This cover closes one long side of a pool robot over its running track, and keeps the pump from drawing water out of the track's bay. Sizes count from the floor under the robot's middle: x forward, y outward, z up. The frame's flank stands at y 156; its top edge lies at z 132.5, but rises to z 197 between x ±64. Windows in it lead to screw seats at x ±63, y 141, z 57; two more seats lie at x ±138, y 122, z 133. Screwdrivers reach all four only from above. The track runs from y 160 to 184, out to x ±213 and up to z 124; at the windows, the room inside its loop reaches from about z 10 to 64. A nose panel ends at y 104. The top cover meets this one along a curve from z 186 at x 0 through 149 at x 102 to 139 at x 180. The handle's bezel, 28 mm high, arches through at z 178. The body may be up to 420 mm wide. Expect sun, chlorine and knocks against pool walls; 24,000 a year, fitting either side.

Sun and knocks point to ASA, and 24,000 a year to injection moulding, with a 2.5 mm wall drawn sideways. The shape is the same fore and aft, so half a turn fits it to the other side and one tool is enough.

Two tabs, 12 mm wide, pass the frame's windows and lie on the inner seats. Wider shoulders behind them stop against the flank at y 156, so a knock goes into the frame and not into the screws. A shelf at about z 133 to 135 roofs the track's bay, closes it against the suction side and carries the other two screw holes. All four holes are 4.5 mm and point up. That is across the mould's draw, so they are drilled in a jig after moulding.

Both ends are open below z 88 and inside y 187, which leaves 3 mm beside the track. The opening's upper corner is rounded to only 8 mm, which keeps the 3 mm: at 20 mm it would come within 1 mm of the track's outer edge near z 77, and a track that wanders would rub there. Toward the ends, a lip rises 4 mm inside the top cover, so that the seam overlaps.

The model, in build123d:

```python
"""Skirt."""

import math
from bisect import bisect
from functools import cache
from itertools import accumulate
from build123d import *

WALL = 2.5  # covers
SIDES = (1, -1)
CLEAR_4 = 4.5
SKIN = [(0, 0, 214, 200, 9), (45, 0, 223, 201, 9), (70, 24, 217, 199, 8.5), (86, 36, 203, 193, 7.3), (100, 40, 185, 181, 6),
        (116, 38, 172, 171, 5.2), (138, 30, 167, 167, 4.9), (165, 22, 165, 165, 4.5), (190, 17, 160, 161, 4.1),
        (212, 13, 147, 152, 3.9), (230, 9, 122, 130, 3.5), (243, 4, 83, 88, 3.1), (251, 0, 24, 28, 2)]
SHOULDER_SEAM = [(0, 186), (38, 178), (66, 163), (102, 149), (134, 142), (180, 139)]  # top frame on skirt: x, z
NOSE_Y, NOSE_LOW, SHELF_Z = 104, 88, 135
SKIRT_HEM = [(0, 26), (140, 26, 40), (166, 12, 20), (186, 12, 20), (212, 22, 22), (212, 52), (240, 70)]
ARCH_Y = 187  # the opening in which the track turns
SCOOP_R, SCOOP_TOP, SCOOP_LEAN = 1500, 62, 11
SEAM = 0.3
LAP, LAP_X, LAP_Y = 4, 46, 112  # a lip of each skirt stands so high inside the top frame, beyond these places
LEDGE_DEPTH = 5
PIVOT_Z = 178
BEZEL_HALF = 11.5
BEZEL_ARCH = 80
BEZEL_SPAN = 18
FRAME_X = 128
FRAME_IN = 152
FRAME_OUT = 156
FRAME_TOP = SHELF_Z - WALL
SKIRT_TABS, TAB_T, SHELF_SCREWS = [(63, 141), (-63, 141)], 2.7, [(138, 122), (-138, 122)]  # all of a skirt's screws are driven from above
BOX_LOW = 60
COVER_T = 3
SEAT_TOP = BOX_LOW - COVER_T


def plane(axis, at):
    """The sketch plane across an axis; its coordinates are the other two in alphabetical order."""
    return {"x": Plane.YZ.offset(at), "y": Plane.XZ.offset(-at), "z": Plane.XY.offset(at)}[axis]


def outline(corners):
    """A flat face through corners (u, v), rounded where a radius follows."""
    with BuildSketch() as sketch:
        Polygon(*[c[:2] for c in corners], align=None)
        for u, v, r in (c for c in corners if len(c) > 2 and c[2] > 0):
            fillet(sketch.vertices().sort_by_distance((u, v, 0))[0], r)
    return sketch.face()


def rect(u0, u1, v0, v1, r=0):
    return [(u0, v0, r), (u1, v0, r), (u1, v1, r), (u0, v1, r)]


def both_sides(corners):
    """Corners at u >= 0, followed by their mirror images."""
    return [*corners, *[(-c[0], *c[1:]) for c in corners[::-1] if c[0]]]


def inset(corners, by):
    """Anticlockwise corners with every side moved inward."""
    moved = []
    for a, b, c in zip(corners[-1:] + corners[:-1], corners, corners[1:] + corners[:1]):
        p, q = (Vector(f[1] - t[1], t[0] - f[0]).normalized() for f, t in ((a, b), (b, c)))
        shift = (p + q) * (by / (1 + p.dot(q)))
        radius = max(b[2] - math.copysign(1, p.cross(q).Z) * by, 0.5) if len(b) > 2 and b[2] else 0
        moved.append((b[0] + shift.X, b[1] + shift.Y, radius))
    return moved


def slope(length, angle):
    return abs(length) * math.tan(math.radians(angle))


def polar(r, angle):
    return r * math.cos(math.radians(angle)), r * math.sin(math.radians(angle))


def prism(axis, a, b, shape):
    """Corners, or a face, extruded along an axis from a to b."""
    face = shape if isinstance(shape, Face) else outline(shape)
    return Solid.extrude(plane(axis, a) * face, plane(axis, b).origin - plane(axis, a).origin)


def taper(axis, *levels):
    """A ruled loft through levels (place on the axis, corners or a face)."""
    faces = [plane(axis, at) * (shape if isinstance(shape, Face) else outline(shape)) for at, shape in levels]
    return Solid.make_loft([f.outer_wire() for f in faces], ruled=True)


def pad(axis, a, b, corners, draft=1.0):
    """A drafted extrusion that has its full size at a and narrows toward b."""
    return taper(axis, (a, corners), (b, inset(corners, math.copysign(slope(b - a, abs(draft)), draft))))


def rod(a, b, d, end=None):
    """A cylinder, or a cone that ends at another diameter, from point to point."""
    way = Vector(b) - Vector(a)
    base = Plane(a, z_dir=way)
    return Solid.make_cone(d / 2, end / 2, way.length, base) if end and end != d else Solid.make_cylinder(d / 2, way.length, base)


def peg(axis, a, b, spot, d, draft=0.0):
    """A boss or hole along an axis, of diameter d at a; with draft it narrows toward b."""
    return rod(*(plane(axis, at).from_local_coords(spot) for at in (a, b)), d, d - 2 * slope(b - a, draft))


def blend(rows, count):
    """More rows, on curves that pass through the given ones and never overshoot them."""
    steps = [math.dist(a, b) for a, b in zip(rows, rows[1:])]
    rates = [[(v - u) / h for u, v in zip(a, b)] for a, b, h in zip(rows, rows[1:], steps)]
    bends = [rates[0], *([2 * p * q / (p + q) if p * q > 0 else 0 for p, q in zip(a, b)] for a, b in zip(rates, rates[1:])), rates[-1]]
    run, out = [0, *accumulate(steps)], []
    for s in (run[-1] * i / (count - 1) for i in range(count)):
        k = min(bisect(run, s), len(steps)) - 1
        t, h = (s - run[k]) / steps[k], steps[k]
        out.append([(1 + 2 * t) * (1 - t) ** 2 * a + t * (1 - t) ** 2 * h * p + t * t * (3 - 2 * t) * b + t * t * (t - 1) * h * q
                    for a, b, p, q in zip(rows[k], rows[k + 1], bends[k], bends[k + 1])])
    return out


def oval(fullness, count):
    """Points at even steps round a unit superellipse: 2 is a circle, 9 nearly a square."""
    fine = [polar(-1, k / 2) for k in range(721)]
    fine = [Vector(c, s) / (abs(c) ** fullness + abs(s) ** fullness) ** (1 / fullness) for c, s in fine]
    run = [0, *accumulate((b - a).length for a, b in zip(fine, fine[1:]))]
    spots = [(bisect(run, s := run[-1] * k / count) - 1, s) for k in range(count)]
    return [tuple(fine[i] + (fine[i + 1] - fine[i]) * ((s - run[i]) / (run[i + 1] - run[i])))[:2] for i, s in spots]


def sculpt(sections):
    """A smooth loft through closed splines."""
    return Solid.make_loft([Wire(Edge.make_spline([Vector(p) for p in points], periodic=True, parameters=list(range(len(points) + 1))))
                            for points in sections])


@cache
def skin(depth=0.0):
    """The robot's outer body, or the body that lies so far under its surface."""
    grid = [[Vector(a * u, b * v, z + rise * (1 - u * u)) for u, v in oval(n, 56)] for z, rise, a, b, n in blend(SKIN, 26)]
    sections = []
    for k, row in enumerate(grid):
        below, above = grid[max(k - 1, 0)], grid[min(k + 1, len(grid) - 1)]
        normals = [(row[(i + 1) % len(row)] - row[i - 1]).cross(above[i] - below[i]).normalized() for i in range(len(row))]
        sections.append([p - n * depth for p, n in zip(row, normals)])
    sections[0] = [(p.X, p.Y, SKIN[0][0] - depth) for p in sections[0]]
    sections[-1] = [(p.X, p.Y, SKIN[-1][0] - depth) for p in sections[-1]]
    return sculpt(sections)


def over_seam(lift=0.0):
    """All that lies above the seam between top frame and skirts."""
    line = sorted((x, z + lift) for x, z in both_sides(SHOULDER_SEAM))
    with BuildSketch() as side:
        with BuildLine():
            Spline(*line)
            Polyline(line[-1], (300, line[-1][1]), (300, 400), (-300, 400), (-300, line[0][1]), line[0])
        make_face()
    return prism("y", -300, 300, side.face())


def scooped(depth):
    """The skin with the scoop that draws the arched crease along the foot of the left skirt."""
    lean = Plane((0, SKIN[1][3], SCOOP_TOP), x_dir=(1, 0, 0), z_dir=(0, slope(1, SCOOP_LEAN), 1))
    with BuildPart() as body:
        add(skin(depth))
        add(lean * peg("z", -90, 40, (0, SCOOP_R), 2 * (SCOOP_R + depth)).rotate(Axis((0, SCOOP_R, 0), (0, 0, 1)), 90), mode=Mode.SUBTRACT)
    return body.solid()


def nose_zone(grow=0.0):
    """The width of the nose panel, which narrows a little upward for draft."""
    half = NOSE_Y + grow
    return prism("x", -300, 300, both_sides([(half + slope(SHELF_Z, 1), 0), (half - slope(SHELF_Z, 1), 2 * SHELF_Z)]))


def bezel_slot(half):
    """The arched slot round the handle's pivot, as seen from the side."""
    with BuildSketch() as slot:
        with BuildLine():
            arc = CenterArc((0, PIVOT_Z - BEZEL_ARCH), BEZEL_ARCH, 90 - BEZEL_SPAN, 2 * BEZEL_SPAN)
        SlotArc(arc, 2 * half)
    return slot.face()


def shelf_faces(y):
    """z of the drafted underside and top of a skirt's shelf."""
    draft = slope(y - 100, 0.6)
    return FRAME_TOP + 0.6 - draft, SHELF_Z - 0.4 + draft


def skirt_tab(x, y, play=0.0):
    """It passes the frame's wall and lies on a seat inside; with play, the window for it."""
    return pad("y", y - 5, 205, inset(rect(x - 6, x + 6, SEAT_TOP + 0.06, SEAT_TOP + TAB_T - 0.06), -play), -0.55)


hem = both_sides([*SKIRT_HEM[1:], (SKIRT_HEM[-1][0], 260)])
arch = [(0, 0), (ARCH_Y, 0), (ARCH_Y, NOSE_LOW - 0.9, 8), (0, NOSE_LOW + 1.1)]  # a rounder corner would come too near the track
shelf_edge = both_sides([(66, FRAME_OUT + SEAM), (66, FRAME_IN - 2), (FRAME_X - 4, FRAME_IN - 2), (FRAME_X - 4, 0)])
with BuildPart() as bosses:
    # the shelf closes the track's bay against the suction side
    add(prism("x", -200, 200, [(100, shelf_faces(100)[0]), *[(190, z) for z in shelf_faces(190)], (100, shelf_faces(100)[1])]))
    add(prism("z", 0, 200, shelf_edge), mode=Mode.SUBTRACT)
    add([skirt_tab(*spot) for spot in SKIRT_TABS])
    add([pad("y", FRAME_OUT, 205, rect(x - 10, x + 10, SEAT_TOP + 0.4, SEAT_TOP + TAB_T - 0.4), -0.55) for x, _ in SKIRT_TABS])  # shoulders that take a knock
    add([peg("z", SEAT_TOP - 1, SHELF_Z + 1, spot, CLEAR_4) for spot in SKIRT_TABS + SHELF_SCREWS], mode=Mode.SUBTRACT)
with BuildPart() as room:
    add(scooped(WALL))
    add(bosses.part, mode=Mode.SUBTRACT)
with BuildPart() as lap:
    add(over_seam(-WALL))
    add([over_seam(LAP), prism("z", 0, 410, rect(-LAP_X, LAP_X, -310, 310)), prism("z", 0, 410, rect(-310, 310, -310, LAP_Y))], mode=Mode.SUBTRACT)
    add(skin(1.5), mode=Mode.INTERSECT)
    add([skin(LEDGE_DEPTH), over_seam() - skin(WALL + 0.2)], mode=Mode.SUBTRACT)
with BuildPart() as skirt:
    add(scooped(0))
    add(prism("y", NOSE_Y - 4, 260, hem), mode=Mode.INTERSECT)
    add(room.part, mode=Mode.SUBTRACT)
    add([over_seam(), nose_zone(SEAM), *[prism("x", s * FRAME_X, s * 300, arch) for s in SIDES]], mode=Mode.SUBTRACT)
    add(prism("y", FRAME_OUT, 200, bezel_slot(BEZEL_HALF + WALL + SEAM)), mode=Mode.SUBTRACT)
    add(lap.part)

result = skirt.part
```
